- Inside a spindle's nose, six gripper segments hook into a groove of the shaft. This part keeps them evenly spaced, pressed into the groove, and tipped inward at the front when nothing spreads them.
- Datum: the groove's front face; distances run rearward.
- Segments: 4.9 mm wide, every 60 degrees. Their tails end at 6 mm. Inside, the tails flare from 10.2 mm diameter at 0.5 mm to 16.6 mm at 6 mm.
- Shaft bore round the part: 17 mm.
- A 10 mm round neck slides 6.5 mm to and fro through the middle.
- A coil spring, 16.6 mm outside and 14 mm inside, pushes forward with 22 N; its front end is at 10 mm.
- The part itself moves about 0.5 mm. It turns at 25,000 rpm, greased.
- 300 a year.

One spring has to press six tails outward and forward together, so the part is a wedge ring. Its front cone rises from 14.8 to 16.8 mm over 1.75 mm, close to the 30 degree flare inside the tails. The 22 N therefore both seats the hooks and tips the front ends inward.

Six fingers reach 6 mm forward of the cone, between the segments. The gaps are 5.0 mm for 4.9 mm segments, so each has 0.05 mm a side and can still tilt. The fingers are 13 mm across inside.

The body is 16.8 mm in the 17 mm bore, and its 10.05 mm hole runs on the neck. Its flat rear face takes the spring.

It is turned from 42CrMo4, tough enough for thin fingers. The slots are sunk by spark erosion, because their floor is the cone and a straight milling cut would spoil it.

The model, in FreeCAD:

```python
"""Gripper spacer.

z runs rearward from the finger tips, which lie 1.3 mm in front of the groove's front face.
"""

import FreeCAD as App
import Part
from FreeCAD import Vector

EDGE = 0.4  # chamfer at both ends of the hole
SLIP = 0.05  # play of the hole on the neck, and on each side of a segment

HOOK_D = 21
NECK_D = 10
SEGMENTS = 6
SEGMENT_W = 4.9
PUSHER_D = 16.8
PUSHER_L = 11.3
FINGER_L = 6
FINGER_BORE = 13


def turned(points):
    """Revolves a half section, given as (diameter, z) points, about Z."""
    corners = [Vector(d / 2, 0, z) for d, z in points]
    face = Part.Face(Part.makePolygon(corners + corners[:1]))
    return face.revolve(Vector(0, 0, 0), Vector(0, 0, 1), 360)


# wedges under the segments' tails, which keeps them hooked and tips the claws inward
bore = NECK_D + SLIP
pusher = turned([
    (14.8, FINGER_L),
    (PUSHER_D, FINGER_L + 1.75),
    (PUSHER_D, PUSHER_L),
    (bore + 2 * EDGE, PUSHER_L),
    (bore, PUSHER_L - EDGE),
    (bore, FINGER_L + EDGE),
    (bore + 2 * EDGE, FINGER_L),
])

# fingers keep the segments evenly spaced
fingers = Part.makeCylinder(PUSHER_D / 2, PUSHER_L).cut(Part.makeCylinder(FINGER_BORE / 2, PUSHER_L))
slot_w = SEGMENT_W + 2 * SLIP
slot = Part.makeBox(HOOK_D, slot_w, PUSHER_L, Vector(-HOOK_D / 2, -slot_w / 2, 0))
for i in range(SEGMENTS // 2):
    fingers = fingers.cut(slot.rotated(Vector(0, 0, 0), Vector(0, 0, 1), i * 360 / (SEGMENTS // 2)))

result = pusher.fuse(fingers)
Part.show(result)
```
